- Job: the upright body of a palletizing robot's pedestal. It carries the slewing ring's seat above the floor plate.
- Datum: the floor plate's top face and the upright slew axis.
- Below: floor plate with a 628 mm bore.
- Above: a round seat, 660 mm in diameter, its underside at 564 mm.
- At the back, cables enter through a radial hollow section, 200 × 150 mm outside and 192 × 142 mm inside, its middle at 205 mm. It is welded on and needs a way through.
- Four gussets outside and four ribs inside, on the diagonals, spread the load at both ends.
- Load from above: 8 kN down, 5 kN m overturning from any side, 2 kN m of torque.
- The middle stays free for cables.
- Dry, dusty hall. 120 a year.

The load can come from any side and the cables need the middle, so a round shell fits better than a post. I roll it from laser-cut S235 sheet and weld one seam; at 120 a year that needs no tooling.

At 650 mm outside it stands 5 mm inside the seat's rim, which leaves a ledge for the weld, and its 642 mm bore clears the floor plate's opening. The height is the full 564 mm.

With a 4 mm wall, 5 kN m gives 5 × 10⁶ / (π × 323² × 4) = 3.8 MPa in the full ring. The cable window is cut in the flat sheet: 32° wide, about 180 mm, and 132 mm high, from 139 to 271 mm. It stays inside the hollow section, so the weld round the section lands on whole wall. Beside the window the stress rises to about 5 MPa. The seam lies opposite the window.

The model, in CadQuery:

```python
"""Drum."""

import cadquery as cq

FLOOR_T = 15
DRUM_D, DRUM_T, DRUM_H = 650, 4, 564
BOX_Z = 220
DRUM_WINDOW = (32, BOX_Z - FLOOR_T - 66, BOX_Z - FLOOR_T + 66)  # degrees wide, from, to


def shell(d, wall, height):
    """A rolled ring; its welded seam lies at -x."""
    return cq.Workplane("XY").circle(d / 2).circle(d / 2 - wall).extrude(height)


def shell_window(d, angle, low, high):
    """A window in a rolled ring, toward +x."""
    return (
        cq.Workplane("XZ")
        .center(0, (low + high) / 2)
        .moveTo(d / 2, 0)
        .rect(30, high - low)
        .revolve(angle, (0, 0, 0), (0, 1, 0))
        .rotate((0, 0, 0), (0, 0, 1), -angle / 2)
    )


drum = shell(DRUM_D, DRUM_T, DRUM_H).cut(shell_window(DRUM_D, *DRUM_WINDOW))

result = drum
```
